A shop stand grips a bicycle's rear wheel with a rocker. The tyre presses a cross bar down, and that swings a cup up against the tyre's front. Two of these plates, 78 mm apart, carry bar and cup.

Positions from the pivot (rearward, up):

- Pivot: a fixed bush, 10 mm in diameter and 2.5 mm long between washers. The rocker swings 68 degrees forward when empty.
- Cross bar: 8 mm ends, at (52, −29) mm.
- Cup: an M6 bolt, at (−101, 177) mm.
- The floor is 64 mm below the pivot. The web of the stand's base runs under the bar's end of the rocker, with its top 39 mm below the pivot.
- Load: the tyre presses the bar with 400 N, shared by both plates.
- Scuffs and wet tyres; 40,000 plates a year.

The three holes lie in one plane and the loads act along it, so a flat plate does the job without a fold. It is blanked from 2 mm S235 steel and powder coated. The same blank serves on the left and the right.

At 2 mm it has 0.5 mm of side play on the 2.5 mm bush, so the washers can be tightened without jamming it. The pivot hole is 10.5 mm, which leaves room for the coating. Half the tyre's load and the cup's reaction together press on its edge with about 240 N, which is only 12 MPa.

The outline is a bent arm, about 176 x 230 mm, that runs from the cross bar past the pivot and up to the cup. Its corners are rounded, because people handle it. The holes for bar and cup are 8.3 and 6.5 mm.

CAD program (CadQuery, mm):

```python
"""Rocker plate. X points to the rear and Y up; the origin is on the floor, 225 mm ahead of the pivot and 64 mm below it."""

from math import cos, radians, sin
import cadquery as cq

WHEEL_R = 343
WHEELBASE = 1045
REAR_CENTRE = 419
LIFT = 0.6  # degrees by which the stand raises the rear
SHEET = 2
ROCKER_PIVOT = (225, 64)
TREADLE_D = 12
CUP_ANGLES = (-3, 199.5)
FRONT_CUP_BOLT = (8, -27.5)
BUSH_D = 10
AXLE = (REAR_CENTRE - WHEELBASE + WHEELBASE * cos(radians(LIFT)), WHEEL_R + WHEELBASE * sin(radians(LIFT)))
TREADLE = (AXLE[0] - (WHEEL_R + TREADLE_D / 2) * sin(radians(24)), AXLE[1] - (WHEEL_R + TREADLE_D / 2) * cos(radians(24)))


def outline(points):
    """A plate through corners (x, y, radius)."""
    plate = cq.Workplane("XY").polyline([p[:2] for p in points]).close().extrude(SHEET)
    for x, y, r in points:
        plate = plate.edges("|Z").edges(cq.selectors.NearestToPointSelector((x, y, SHEET / 2))).fillet(r)
    return plate


def cup_bolt(angle, bolt):
    """The place of a cup's bolt, seen from the side of the wheel."""
    along, across = WHEEL_R + bolt[1], bolt[0]
    a = radians(angle)
    return (AXLE[0] + along * cos(a) - across * sin(a), AXLE[1] + along * sin(a) + across * cos(a))


holes = [(*ROCKER_PIVOT, BUSH_D + 0.5), (*TREADLE, 8.3), (*cup_bolt(CUP_ANGLES[1], FRONT_CUP_BOLT), 6.5)]
part = outline([(213, 52, 10), (279, 26, 4), (289, 42, 5), (276, 70, 10), (220, 116, 30), (171, 256, 14), (113, 255, 10), (113, 229, 10), (149.5, 229, 8)])
for x, y, d in holes:
    part = part.cut(cq.Workplane("XY").center(x, y).circle(d / 2).extrude(SHEET))

result = part
```
